In a robot's arm joint, a push rod pulls two toothed belts round a pulley. This part ties the belts to the rod's tip. The datum is its end nearest the pulley, on the rod's axis, which is also the belts' pitch line.

- Rod: 3.5 mm diameter with 0.3 chamfers, entering 5 mm; it only pushes.
- Belts: two AT3, 7 wide with a 6 mm gap, teeth toward the back. Tooth centres lie at 2.2 mm and every 3 mm on. The belts' outer face is 0.5 outside the pitch line.
- A flat cap closes over the belts with one M3 screw at 10.2. Its notch, 5.9 wide and 6.6 long with 1 mm radii in its inner corners, leaves room round the rod.
- Load: 457 N at most, shared by both belts.
- A mirrored clamp passes behind. With both level, the plane between them is 6.0 behind the datum and closes in at 9°.
- Moving mass should be small. 32 a year.

Rod and belts act on one line, so I put the rod's socket between the belts and the load does not tip the clamp. The rod bottoms in a flat socket; 457 N on its 2.9 mm end face is 69 MPa, easy for 7075-T6. I mill the toothed side first, then the back on an angle plate, then the socket.

The clamp is 16 mm long, which gives five full grooves for each belt: 457 / 10 = 46 N a tooth if friction gives nothing. A central rib 5.6 mm wide stops 0.15 mm below the belts' outer face. The cap seats on it, nips the belts and adds friction. The boss round the rod's socket stands in the cap's notch. Left sharp, its two corners would cut 0.04 mm into the notch's radii; a 0.3 mm chamfer on each leaves 0.1 mm of room.

The back is a wedge, 4.2 mm deep at the rod and 2.6 at the tail. When the clamps are level, about 1.7 mm remains between the tails; a parallel back of 4.2 would collide. Shallow pockets in the back save weight and leave about 0.8 mm under the grooves.

The model, in build123d:

```python
"""Belt clamp. Toothed wedge on the rod's tip. X runs away from the pulley, Z outward from the pitch line."""

from math import atan2, degrees, pi, radians, tan
from build123d import *

BELT_PITCH, TEETH = 3, 21
PITCH_R = TEETH * BELT_PITCH / (2 * pi)     # radius of the belts' pitch line on the pulley
SPLAY = 9                                   # degrees between each rod and the plane between the two clamps
BELT_LAND, BELT_BACK = 0.2, 0.5             # AT3: inside and outside the pitch line; the 1.9 mm belt at its thinnest, which the cap must still nip
TOOTH_H, TOOTH_TIP, TOOTH_FLANK = 1.1, 1.5, 25  # AT3
TOOTH_PLAY = 0.05                           # the grooves of pulley and clamp are so much wider
WAIST_W = 5.6
WINDOW_R = 1.1
ROD_IN = 5
ROD_SOCKET = 3.55
CLAMP_AT, CLAMP_L, CLAMP_W = -25.5, 16, 20.5            # at mid-stroke its near end lies 25.5 past where the rod's axis touches the pulley's pitch circle
CLAMP_BACK = (4.2, 2.6)                                 # a wedge, so that the two clamps pass each other
CLAMP_BOSS_L = 6.2
CLAMP_BOSS_H = 2.8
CLAMP_BOSS_CHAMFER = 0.3                    # clears the 1 mm radii in the cap's notch
CLAMP_SCREW = 10.2
CLAMP_RIB = BELT_BACK - 0.15                            # the cap seats on it, and squeezes the belts by a twelfth, so that friction shares the pull with the five teeth
CLAMP_POCKET = 0.9
CLAMP_POCKETS = [[(1.2, 3.9), (1.2, 9.1), (8.4, 3.9)], [(3.2, 9.1), (12.4, 9.1), (10.2, 4)]]  # between the ribs of clamp and cap
CLAMP_WEDGE = degrees(atan2(CLAMP_BACK[0] - CLAMP_BACK[1], CLAMP_L))
WRAP = PITCH_R * radians(90 + SPLAY)                    # half of the belt that lies on the pulley
CLAMP_GROOVES = [(CLAMP_AT - WRAP) % BELT_PITCH + k * BELT_PITCH for k in range(-1, 5)]
DOWN = (Align.CENTER, Align.CENTER, Align.MAX)


def outline(points):
    """A face through (x, y) or (x, y, corner radius)."""
    with BuildSketch(mode=Mode.PRIVATE) as sketch:
        with BuildLine():
            Polyline(*[p[:2] for p in points], close=True)
        make_face()
        for p in points:
            if len(p) > 2 and p[2]:
                fillet(sketch.vertices().sort_by_distance((p[0], p[1], 0))[0], p[2])
    face = sketch.sketch_local.face()
    return face if face.normal_at().Z > 0 else -face


def both_sides(half):
    """The points of a right half, followed by their mirror images."""
    return [*half, *[(-p[0], *p[1:]) for p in half[::-1] if p[0]]]


def facing(origin, way, x=None):
    """A place whose Z points along way."""
    return Location(Plane(origin=origin, z_dir=way, x_dir=x))


def tooth(play=0):
    """Section of an AT3 tooth, or with play of its groove. X runs along the pitch line, and Y points out from it."""
    tip, high = (TOOTH_TIP + play) / 2, TOOTH_H + 0.1
    return outline(both_sides([(tip, -BELT_LAND - TOOTH_H), (tip + high * tan(radians(TOOTH_FLANK)), high - BELT_LAND - TOOTH_H)]))


with BuildPart() as clamp:
    extrude(Plane.XZ * outline([(0, -CLAMP_BACK[0]), (CLAMP_L, -CLAMP_BACK[1]), (CLAMP_L, -BELT_LAND), (0, -BELT_LAND)]), CLAMP_W / 2, both=True)
    with BuildSketch(Plane.XZ):  # AT3 grooves
        with Locations(*[(x, 0) for x in CLAMP_GROOVES]):
            add(tooth(TOOTH_PLAY))
    extrude(amount=CLAMP_W / 2, both=True, mode=Mode.SUBTRACT)
    for length, top in ((CLAMP_L, CLAMP_RIB), (CLAMP_BOSS_L, CLAMP_BOSS_H)):  # rib between the belts, boss for the rod
        with Locations((length / 2, 0, top)):
            Box(length, WAIST_W, top + 2, align=DOWN)
    for side in (1, -1):  # chamfers on the boss's corners, above the rib
        extrude(Pos(CLAMP_BOSS_L, side * WAIST_W / 2, CLAMP_RIB) * outline([(0, 0), (-CLAMP_BOSS_CHAMFER, 0), (0, -side * CLAMP_BOSS_CHAMFER)]), CLAMP_BOSS_H, mode=Mode.SUBTRACT)
    for side in (1, -1):  # lightening pockets in the back
        for pocket in CLAMP_POCKETS:
            extrude(Pos(0, 0, -CLAMP_BACK[0]) * Rot(0, -CLAMP_WEDGE, 0) * outline([(x, side * y, WINDOW_R) for x, y in pocket]), CLAMP_POCKET, mode=Mode.SUBTRACT)
    with Locations(facing((0, 0, 0), (-1, 0, 0))):
        Cylinder(ROD_SOCKET / 2, ROD_IN, align=DOWN, mode=Mode.SUBTRACT)
    with Locations((CLAMP_SCREW, 0, CLAMP_RIB)):
        Hole(1.5)

result = clamp.part
```
